Task: a target that tells an inductive switch that a solenoid's plunger is fully out.

The plunger moves 20 mm along its axis and is free to turn about it. Its nose is flat and has an M3 stud on the axis; a nut on the stud can hold something against the nose. A thin wire rope leaves from the stud's end. The switch faces the nose. Its face is 12 mm wide, from 4 to 16 mm off the plunger's axis, and 24 mm tall, and it stands 23.5 mm from the nose with the plunger in. It switches at 3 mm, and must answer only near the end of the stroke.

The plunger starts and stops about once a second, so weight counts. The air is damp. Two solenoids a machine make 80 pieces a year.

Because the plunger can turn, a tab would wander off the switch. A round disc shows it the same face at any angle.

The disc is 26 mm across. Its edge is 13 mm from the axis, 3 mm beyond the middle of the switch's face, so it covers most of the width.

With the plunger out, its nose is 23.5 - 20 = 3.5 mm from the switch. A disc 1.5 mm thick brings that down to 2 mm, inside the 3 mm range, and the switch stays silent until the last millimetre or so of travel.

Mild steel gives the switch its full range. The disc is laser-cut from sheet, tumbled to take off the burr, and zinc-plated for the damp. A 3.4 mm hole slips over the stud. It weighs about 6 g.

The model, in build123d:

```python
"""Home flag."""

import math
from build123d import *

SHEET = 1.52
FLAG_D = 26


def blended(corners):
    """The closed wire through corners (u, v) or (u, v, radius)."""
    spots, turns = [Vector(*c[:2]) for c in corners], []
    for k, corner in enumerate(corners):
        at, radius = spots[k], corner[2] if len(corner) > 2 else 0
        back, on = (spots[k - 1] - at).normalized(), (spots[(k + 1) % len(spots)] - at).normalized()
        half = math.radians(back.get_angle(on)) / 2
        reach = radius / math.tan(half)
        turns.append((at + back * reach, at + (back + on).normalized() * (radius / math.sin(half) - radius), at + on * reach) if radius else (at,))
    arcs = [Edge.make_three_point_arc(*turn) for turn in turns if len(turn) == 3]
    return Wire(arcs + [Edge.make_line(a[-1], b[0]) for a, b in zip(turns, turns[1:] + turns[:1]) if (a[-1] - b[0]).length > 1e-6])


def outline(plane, corners):
    return plane * Face(blended(corners))


def oblong(us, vs, radius=0):
    return [(us[0], vs[0], radius), (us[1], vs[0], radius), (us[1], vs[1], radius), (us[0], vs[1], radius)]


def turned(profile, place=Location(), mode=Mode.ADD):
    """Revolves the corners (r, z) about the z of place."""
    plane = Plane(place)
    revolve(place * outline(Plane.XZ, profile), Axis(plane.origin, plane.z_dir), mode=mode)


METRIC = {3: (0.5, 3.4, 2.5, (5.5, 3), (5.7, 1.65), (6.72, 1.86)), 4: (0.7, 4.5, 3, (7, 4), (7.6, 2.2), (8.96, 2.48)),
          5: (0.8, 5.5, 4, (8.5, 5), (9.5, 2.75), (11.2, 3.1)), 6: (1, 6.6, 5, (10, 6), (10.5, 3.3), (13.44, 3.72)), 8: (1.25, 9, 6, (13, 8), (14, 4.4), (17.92, 4.96))}

with BuildPart() as part:
    turned(oblong((METRIC[3][1] / 2, FLAG_D / 2), (0, SHEET)))

result = part.part
```
